Rear end plate of a drone's cargo winch, 300 a year. Datum: the drum's axis, on the face toward the drum; x and y in mm.

- The housing it closes is a drop shape: circles of radius 68 at the datum, 25 at (81.8, -36.4) and 15 at (35, -63), with a band round them.
- M4 screws at (-28.1, 60.3), (-66.2, 5.8), (-38.1, -54.5), (80, 5) and (61, -69.5). Hollow dowels, 6 mm across, sit round the first and last and reach 3.5 mm in.
- The drum's bearing, 15 x 28 x 7, at the datum. The drum is located at its other end, so this bearing needs 0.3 mm of room endwise. The drum's shaft passes on to a pulley behind.
- A bush of 12 mm for the line guide's screw at (81.8, -36.4), shaft passing through; an 8 mm guide bar at (57, -52), 5.5 mm deep.

The bearing brings up to 385 N, sideways. Keep it light; rain gets in.

Drum, screw and guide bar must run parallel, so their seats belong in one clamping. I mill the plate from 6061-T6 with every seat cut from the drum's side.

It is 8 mm thick because the bearing's seat takes 7.3 mm: the ring's 7 mm and the 0.3 mm of room. The seat is 28.03 mm across, so the ring slides in and is set in retaining compound. A thin lip with a 24 mm hole remains behind it.

The load is small: 385 N over 28 x 7 mm is 2 MPa. So four 40 mm holes are cut round the seat. They leave a 6 mm ring at the bearing, webs of about 17 mm and an 8 mm rim.

The outline follows the housing, with a small ear at each screw. Dowel seats 4 mm deep, at the two screws that lie furthest apart, centre the plate. The guide bar's hole is blind, 6 mm deep.

The model, in build123d:

```python
"""Rear plate. z runs along the drum's axis, toward the drum; the face toward the drum, where the datum lies, is at z = -32."""

import math
from functools import cache
from build123d import *

CLEAR = {3: 3.4, 4: 4.5, 5: 5.5, 6: 6.6, 8: 9}
BOND = 0.03  # play of a bearing's ring that floats, or is set in retaining compound
LEAD_IN = 0.5  # chamfer at the mouth of a seat
HOUSING_R = 68
HOUSING_Z = (-32, 85)
LOBE_R = 25
KEEL_R = 15
BELT_CENTRES = 89.5
LOBE_ANGLE = -24
EYE = (35, -63)
GUIDE_ROD = (57, -52)
REAR_T = 8
UP = (0, 0, 1)
CUT = Mode.SUBTRACT
HANGS = (Align.CENTER, Align.CENTER, Align.MAX)


def polar(r, angle):
    return r * math.cos(math.radians(angle)), r * math.sin(math.radians(angle))


def ring_of(r, count, first=0):
    return [polar(r, first + k * 360 / count) for k in range(count)]


def at(point, way=UP):
    """The place of a screw or a hole: its z points out of the work."""
    return Location(Plane(point, z_dir=way))


def level(points, z, way=UP):
    return [at((x, y, z), way) for x, y in points]


def wrapped(circles):
    """The outline of a band stretched round circles (x, y, r), given anticlockwise."""
    touches = []
    for (x0, y0, r0), (x1, y1, r1) in zip(circles, circles[1:] + circles[:1]):
        angle = math.degrees(math.atan2(y1 - y0, x1 - x0) - math.acos((r0 - r1) / math.hypot(x1 - x0, y1 - y0)))
        touches.append((angle, Vector(x0, y0) + polar(r0, angle), Vector(x1, y1) + polar(r1, angle)))
    with BuildSketch() as sketch:
        with BuildLine():
            for (a0, start, end), (a1, onward, _), (x, y, r) in zip(touches, touches[1:] + touches[:1], circles[1:] + circles[:1]):
                Line(start, end)
                ThreePointArc(end, Vector(x, y) + polar(r, a0 + (a1 - a0) % 360 / 2), onward)
        make_face()
    return sketch.sketch


def pad(sketch, low, high, plane=Plane.XY, mode=Mode.ADD, taper=0):
    extrude(plane.offset(low) * sketch, high - low, dir=plane.z_dir, mode=mode, taper=taper)


def drill(places, d, depth):
    with Locations(*places):
        Cylinder(d / 2, depth, align=HANGS, mode=CUT)


def lead_in(places, d, size=LEAD_IN):
    """The chamfer at a hole's mouth."""
    with Locations(*places):
        Cone(d / 2, d / 2 + size, size, align=HANGS, mode=CUT)


STUB_SEAT = 28 + BOND
END_ROOM = 0.3
LOBE = polar(BELT_CENTRES, LOBE_ANGLE)
PORTS = [*[polar(HOUSING_R - 1.5, a) for a in (115, 175, 235)], (80, 5), (61, -69.5)]
DOWEL_PORTS, DOWEL, DOWEL_DEEP = PORTS[::4], (6, 7), 4  # hollow dowels round two of the screws centre each plate
REAR_Z = HOUSING_Z[0] - REAR_T


def teardrop(inset=0):
    return wrapped([(0, 0, HOUSING_R - inset), (*EYE, KEEL_R - inset), (*LOBE, LOBE_R - inset)])


@cache
def winch_plan():
    with BuildSketch() as plan:
        add(teardrop())
        with Locations(*PORTS):
            Circle(4.5)
        fillet([v for v in plan.vertices() if any(abs(math.dist((v.X, v.Y), p) - 4.5) < 0.01 and abs(v.Y - p[1]) > 1e-6 for p in PORTS)], 6.5)
    return plan.sketch


top = HOUSING_Z[0]
with BuildPart() as plate:
    pad(winch_plan(), REAR_Z, top)
    for points, d, depth in (([(0, 0)], STUB_SEAT, 7 + END_ROOM), ([(0, 0)], 24, REAR_T), ([LOBE], 12, REAR_T), ([GUIDE_ROD], 8, 6), (PORTS, CLEAR[4], REAR_T), (DOWEL_PORTS, DOWEL[0], DOWEL_DEEP),
                             (ring_of(40, 4, 70), 40, REAR_T)):
        drill(level(points, top), d, depth)
    lead_in([at((0, 0, top))], STUB_SEAT)

result = plate.part
```
